Two large angular contact bearings carry a robot's arm on its joint reducer. This part sets how hard they are pressed together.

- It sits on a 148.02 mm seat, between a shoulder 158 mm across and the back of a bearing's inner ring.
- A 1 mm radius runs round the corner of seat and shoulder.
- The inner ring is 165.7 mm outside, with a 1.1 mm corner at its bore. A puller must still catch its edge from the shoulder's side.
- The gap is nominally 2.0 mm. Bearing widths, shoulders and preload can ask for 0.82 mm more.
- Wanted preload: 4 to 5 kN, with the gap measured on each unit. The arm's load can raise the force to about 20 kN.
- 12,000 a year; greased, no sliding.

Since every unit's gap differs, the ring is made thick and ground to measure. Parted from C45 tube at 2.9 mm, it covers the largest gap of 2.82 mm with 0.08 to clean up. A stamped ring this wide would waste the whole middle of the blank; tube does not.

The outside matches the shoulder at 158 mm, so the bearing ring stands 3.85 mm proud of both for the puller. The bore is 148.3 mm, free on the seat. A 1.1 mm chamfer at one end of the bore passes over the seat's 1 mm radius; without it the ring would ride up on the radius and sit crooked.

At 20 kN the mean pressure on its chamfered face is 20,000 / 1,800 = 11 MPa, so the steel is not hardened.

The part in FreeCAD (millimetres):

```python
"""Preload spacer."""

import FreeCAD as App
import Part
from FreeCAD import Vector

MAIN_BORE = 148
MAIN_CORNER = 1.1  # at the inner ring's back
RIM_D = 158  # backs the bearing's inner ring, and leaves its edge free for a puller
SPACER_T = 2  # ground to give 4 to 5 kN of preload
SPACER_BORE = MAIN_BORE + 0.3


def corner_at(shape, radius, z):
    """The round edge of a revolved body at that place."""
    return [
        e
        for e in shape.Edges
        if isinstance(e.Curve, Part.Circle)
        and abs(e.Curve.Radius - radius) < 1e-4
        and abs(e.Curve.Center.z - z) < 1e-4
    ][0]


def flat_ring(outer, bore, thickness):
    ring = Part.makeCylinder(outer / 2, thickness)
    return ring.cut(Part.makeCylinder(bore / 2, thickness + 2, Vector(0, 0, -1)))


# its chamfer, at z = 0, goes over the radius between seat and shoulder
spacer = flat_ring(RIM_D, SPACER_BORE, SPACER_T)
spacer = spacer.makeChamfer(MAIN_CORNER, [corner_at(spacer, SPACER_BORE / 2, 0)])

result = spacer
Part.show(result)
```
